- Datum: the seat of a motor's connection box on its neck axis, z up, cable entries toward −x.
- Job: close the box to IP65 and complete its screening. A fitter opens it on site from above.
- Box below: 41 mm wide, round at radius 20.5 about the datum, straight to x = −64.5; split at z = 17. Inside the split a rim, 37.6 mm wide, rises to z = 18.2.
- Screw tower: top at z = 18.2, tapped M3 at (13.6, 0).
- End face: x = −62.5, with a stud 2.4 mm across and 1.7 mm long at y = 0, z = 15.4. Below it a ledge at z = 10.1 runs out to x = −64.5. The corners at the ledge and, beside the rim, at the split are rounded to 1 mm.
- Cable glands: 16 mm across, at y = ±9.25, z = 10.3, passing the end.
- Seal: a 1.5 mm foam sheet on rim and tower, with a 6 mm hole about the screw, to be squeezed to 1 mm.
- Room: up to z = 25. Load: gasket pressure. 5,000 a year.

A fitter on site shouldn't juggle four small screws. The lid hooks over the stud at the cable end and is drawn down by one M3 at the other.

The hook is a hole of 2.6 mm in a lip 1.8 mm thick that hangs over the end face. The foam pushes the lid up until the hole bears on the stud's underside, which fixes the height there. At the screw, a boss 1 mm high lands on the tower. Both ends therefore stop on metal, and the 1.5 mm sheet is squeezed by a third without depending on the fitter's hand.

Zinc, die-cast and nickel-plated, screens the box and forms the lip with its two gland notches in one piece. The top is 2.3 mm thick, stiff enough to span between hook and screw. Its sides clear the rim by 0.2 mm. The countersunk screw lies 0.8 mm below the surface. A shallow field near the cable end takes the type mark.

The model, in FreeCAD:

```python
"""Box lid."""

import math

import FreeCAD as App
import Part
from FreeCAD import Vector

FOAM_GAP = 1
CLEAR = {2: 2.4, 2.5: 2.7, 3: 3.4, 4: 4.5}
SINK_D = 6.8
BOX_W = 41
BOX_END = -64.5
SEAM = 17
SEAM_R = 1
BOX_TOP = 21.5
LIP_T = 2
LID_EDGE = 0.8
BOX_FACE = BOX_END + LIP_T
LID_SCREW_X, LID_RECESS = 13.6, 0.8
FIELD_X, FIELD_SIZE, FIELD_DEEP = -57.3, (4.5, 20), 0.3  # the sunk field for the type mark
GLAND_Y = 9.25
GLAND_Z = 10.3
GLAND_D = 16
RIM_TOP = 18.2
RIM_T = 1.5
LID_PLAY = 0.2
HOOK_Z = 15.4
HOOK_D = 2.4
LID_BOSS_D = 5.6


def box_block(width, end, z, height, taper):
    """The terminal box in plan: round about the neck, straight at the glands."""
    r = width / 2
    inset = height * math.tan(math.radians(taper))
    # the wedge rises along y, so it is stood up afterwards
    straight = Part.makeWedge(end, z, -r, -r + inset, end + inset,
                              0, z + height, r, r - inset, 0)
    straight.rotate(Vector(0, 0, 0), Vector(1, 0, 0), 90)
    neck = Part.makeCone(r, r - inset, height, Vector(0, 0, z), Vector(0, 0, 1), 180)
    neck.rotate(Vector(0, 0, 0), Vector(0, 0, 1), -90)
    return straight.fuse(neck).removeSplitter()


def lip_outline(z, inset):
    """The lip in plan at height z."""
    x0, x1 = BOX_END + inset, BOX_FACE - LID_PLAY - inset
    y = BOX_W / 2 - inset
    return Part.makePolygon([Vector(x0, -y, z), Vector(x1, -y, z), Vector(x1, y, z),
                             Vector(x0, y, z), Vector(x0, -y, z)])


def field_outline(z, inset):
    """The field for the type mark in plan at height z."""
    x = FIELD_SIZE[0] / 2 - 0.6
    y = FIELD_SIZE[1] / 2 - 0.6
    corners = [(x, y), (-x, y), (-x, -y), (x, -y)]
    arcs = [Part.makeCircle(0.6 - inset, Vector(FIELD_X + cx, cy, z), Vector(0, 0, 1), 90 * i, 90 * i + 90)
            for i, (cx, cy) in enumerate(corners)]
    edges = []
    for i, arc in enumerate(arcs):
        following = arcs[(i + 1) % 4]
        edges += [arc, Part.makeLine(arc.Vertexes[-1].Point, following.Vertexes[0].Point)]
    return Part.Wire(edges)


def roots(shape, z):
    """The inside corners that lie at height z."""
    return [e for e in shape.Edges if all(abs(v.Z - z) < 0.01 for v in e.Vertexes)]


def cast_box_lid():
    """Heights are counted from the seat of the box."""
    ceiling = RIM_TOP + FOAM_GAP
    lid = box_block(BOX_W, BOX_END, SEAM, BOX_TOP - SEAM, 1.5)
    lid = lid.makeFillet(LID_EDGE, [e for e in lid.Edges if e.CenterOfMass.z > BOX_TOP - 0.01])
    lid = lid.cut(box_block(BOX_W - 2 * RIM_T, BOX_FACE - LID_PLAY, SEAM, ceiling - SEAM, 3))

    # the lip that hangs over the gland end, notched for the glands
    inset = (SEAM - GLAND_Z) * math.tan(math.radians(1.5))
    lip = Part.makeLoft([lip_outline(SEAM, 0), lip_outline(GLAND_Z, inset)], True, True)
    lid = lid.fuse(lip).removeSplitter()
    bottom = [e for e in lid.Edges if e.CenterOfMass.z < GLAND_Z + 0.01]
    lid = lid.makeFillet(SEAM_R - 0.1, [max(bottom, key=lambda e: e.CenterOfMass.x)])
    x, z = BOX_FACE - LID_PLAY + SEAM_R, SEAM - SEAM_R
    depth = RIM_T - 0.1
    for side in (-1, 1):
        y = side * (BOX_W - RIM_T) / 2 - depth / 2
        web = Part.makeBox(SEAM_R + 0.3, depth, SEAM_R, Vector(x - SEAM_R - 0.3, y, z))
        web = web.cut(Part.makeCylinder(SEAM_R + 0.05, depth + 2, Vector(x, y - 1, z), Vector(0, 1, 0)))
        lid = lid.fuse(web).removeSplitter()
    for y in (-GLAND_Y, GLAND_Y):
        lid = lid.cut(Part.makeCylinder(GLAND_D / 2 + LID_PLAY, LIP_T + LID_PLAY,
                                        Vector(BOX_FACE + LID_PLAY, y, GLAND_Z), Vector(-1, 0, 0)))

    inset = FIELD_DEEP * math.tan(math.radians(15))
    field = Part.makeLoft([field_outline(BOX_TOP, 0), field_outline(BOX_TOP - FIELD_DEEP, inset)], True, True)
    lid = lid.cut(field)

    # the boss that the screw draws down on its tower
    boss = Part.makeCone(LID_BOSS_D / 2, LID_BOSS_D / 2 + 0.05, FOAM_GAP, Vector(LID_SCREW_X, 0, RIM_TOP))
    lid = lid.fuse(boss).removeSplitter()
    return lid.makeFillet(0.3, roots(lid, ceiling))


lid = cast_box_lid()
seat = Vector(LID_SCREW_X, 0, BOX_TOP - LID_RECESS)
down = Vector(0, 0, -1)
lid = lid.cut(Part.makeCylinder(CLEAR[3] / 2, 3, seat, down))
lid = lid.cut(Part.makeCone(SINK_D / 2, 0, SINK_D / 2, seat, down))
lid = lid.cut(Part.makeCylinder(SINK_D / 2, 1, seat))
# the gasket lifts this hole against the underside of the body's stud
lid = lid.cut(Part.makeCylinder((HOOK_D + LID_PLAY) / 2, LIP_T,
                                Vector(BOX_END, 0, HOOK_Z + LID_PLAY / 2), Vector(1, 0, 0)))

result = lid.removeSplitter()
Part.show(result)
```
